Installers clamp a raceway joint by hand with M5 x 20 hexagon bolts, and this piece is the grip on each bolt. We need 400,000 a year.

Distances are from the underside of the bolt's head, on the bolt's axis, with the joint tight:

- The head is 8 mm across flats and 3.5 mm high. It must neither turn in the grip nor come out of it.
- A rail crosses under the grip, its face 6 mm below the datum. Keep 2 mm of further inward travel free.
- From 10.5 mm off the axis, on one side, a fixed block rises to 1.9 mm below the datum. The same travel applies there.
- Hangers allow a radius of 17 mm.
- Hand torque is up to 1 N·m, perhaps in gloves. The clamping thrust stays in the bolt and its thread.
- Indoors to 50 °C, UL 94 V-0, yellow.

With 400,000 a year and a head that may neither turn nor pull out, I mould the grip over the bolt, in yellow ABS V0. At 1 N·m the head's corners press on the plastic with 1,000/(6 × 3.5 × 2.31²/3) = 27 MPa, which ABS can take.

A 16 mm hub reaches 3.5 mm below the head, so it stays 2.5 mm off the rail. The rim starts 2.5 mm above the datum and passes 4.4 mm over the block. At 26 mm across it needs 77 N of finger force for full torque, and six shallow flutes help the grip.

Solid plastic this thick would sink and cool slowly. A hollow 4 mm deep therefore separates hub and rim, bridged by six 1.2 mm spokes that share the torque with the face above them. A ring groove in the hub's end, and a hexagonal groove and a dimple in the recessed face, core out the rest. Outside and hollows have 1° of draft for a two-plate mould.

The model, in FreeCAD:

```python
"""Knob. Its origin is the end of the hub, on the bolt's axis, and Z points away from the thread.

The brief's datum, the underside of the bolt's head, is at Z = 3.5 (SEAT_H).
"""

import FreeCAD as App
import Part
from FreeCAD import Vector
from math import radians, tan

THREAD_D = 5
BOLT_L = 20
HEAD_AF = 8
HEAD_H = 3.5
KNOB_DRAFT, PIN_DRAFT = 1, 5
KNOB_D, KNOB_H, RIM_T, EDGE_R = 26, 15, 2, 0.7
HUB_D, HUB_H = 16, 6
RECESS_D, RECESS_DEPTH = 18, 3.5
HOLLOW_DEPTH, SPOKE_T, ROOT_R = 4, 1.2, 0.6
FLUTES, FLUTE_R, FLUTE_DEPTH = 6, 10, 0.4
GROOVE_R, GROOVE_W, GROOVE_DEPTH = 5.5, 2, 2
HEX_AF, HEX_GROOVE_W, DIMPLE_D, CORE_DEPTH = 12.5, 1.2, 6, 2.5  # hexagon and dimple that core out the face
SEAT_H = 3.5  # plastic under the bolt's head; the hub stays 2.5 clear of the rail when the screw is tight

ORIGIN, Z = Vector(0, 0, 0), Vector(0, 0, 1)
lean = tan(radians(KNOB_DRAFT))


def polygon_face(points):
    return Part.Face(Part.makePolygon(points + points[:1]))


def hex_prism(bottom_af, top_af, height, z):
    """A hexagonal prism or frustum, given by its widths across flats, with corners on the X axis."""
    strip = polygon_face([
        Vector(-bottom_af, -bottom_af / 2, z),
        Vector(-bottom_af, bottom_af / 2, z),
        Vector(-bottom_af, top_af / 2, z + height),
        Vector(-bottom_af, -top_af / 2, z + height),
    ]).extrude(Vector(2 * bottom_af, 0, 0))
    return strip.common(strip.rotated(ORIGIN, Z, 60)).common(strip.rotated(ORIGIN, Z, 120))


def hollow():
    """The room between the knob's hub, its rim and two spokes."""
    inner, outer = HUB_D / 2 + ROOT_R / 2, KNOB_D / 2 - RIM_T
    shift = HOLLOW_DEPTH * lean
    room = polygon_face([
        Vector(inner, 0, 0),
        Vector(outer, 0, 0),
        Vector(outer - shift, 0, HOLLOW_DEPTH),
        Vector(inner + shift, 0, HOLLOW_DEPTH),
    ]).revolve(ORIGIN, Z, 360 / FLUTES)
    half = SPOKE_T / 2
    spoke = polygon_face([
        Vector(0, -half, 0),
        Vector(0, half, 0),
        Vector(0, half + shift, HOLLOW_DEPTH),
        Vector(0, -half - shift, HOLLOW_DEPTH),
    ]).extrude(Vector(KNOB_D / 2, 0, 0))
    room = room.cut(spoke).cut(spoke.rotated(ORIGIN, Z, 360 / FLUTES))
    # All edges but those of the open end
    return room.makeFillet(ROOT_R, [e for e in room.Edges if e.BoundBox.ZMax > HOLLOW_DEPTH / 2])


hub, rim, floor = HUB_D / 2, KNOB_D / 2, KNOB_H - RECESS_DEPTH
groove_lean = GROOVE_DEPTH * tan(radians(PIN_DRAFT))
knob = polygon_face([
    Vector(0, 0, 0),
    Vector(GROOVE_R - GROOVE_W / 2, 0, 0),
    Vector(GROOVE_R - GROOVE_W / 2 + groove_lean, 0, GROOVE_DEPTH),
    Vector(GROOVE_R + GROOVE_W / 2 - groove_lean, 0, GROOVE_DEPTH),
    Vector(GROOVE_R + GROOVE_W / 2, 0, 0),
    Vector(hub - HUB_H * lean, 0, 0),
    Vector(hub, 0, HUB_H),
    Vector(rim, 0, HUB_H),
    Vector(rim - (KNOB_H - HUB_H) * lean, 0, KNOB_H),
    Vector(RECESS_D / 2, 0, KNOB_H),
    Vector(RECESS_D / 2 - RECESS_DEPTH * lean, 0, floor),
    Vector(0, 0, floor),
]).revolve(ORIGIN, Z, 360)
knob = knob.makeFillet(EDGE_R, [
    e for e in knob.Edges
    if isinstance(e.Curve, Part.Circle) and e.BoundBox.ZMin > floor - EDGE_R
])

# Flutes for the fingers
flute = Part.makeCone(
    FLUTE_R, FLUTE_R + KNOB_H * lean, KNOB_H, Vector(rim + FLUTE_R - FLUTE_DEPTH, 0, HUB_H)
)
for i in range(FLUTES):
    knob = knob.cut(flute.rotated(ORIGIN, Z, (i + 0.5) * 360 / FLUTES))

room = hollow().translated(Vector(0, 0, HUB_H))
for i in range(FLUTES):
    knob = knob.cut(room.rotated(ORIGIN, Z, i * 360 / FLUTES))

# Hexagon and dimple in the recess
core_lean = CORE_DEPTH * lean
island_af = HEX_AF - 2 * HEX_GROOVE_W
island = hex_prism(island_af + 2 * core_lean, island_af, CORE_DEPTH, floor - CORE_DEPTH)
hexagon = hex_prism(HEX_AF - 2 * core_lean, HEX_AF, CORE_DEPTH, floor - CORE_DEPTH).cut(island)
dimple = Part.makeCone(
    DIMPLE_D / 2 - core_lean, DIMPLE_D / 2, CORE_DEPTH, Vector(0, 0, floor - CORE_DEPTH)
)
knob = knob.cut(hexagon).cut(dimple)

# Room for the bolt
shank = Part.makeCylinder(THREAD_D / 2, BOLT_L, Vector(0, 0, SEAT_H - BOLT_L))
head = hex_prism(HEAD_AF, HEAD_AF, HEAD_H, SEAT_H)
knob = knob.cut(shank).cut(head)

result = knob.removeSplitter()
Part.show(result)
```
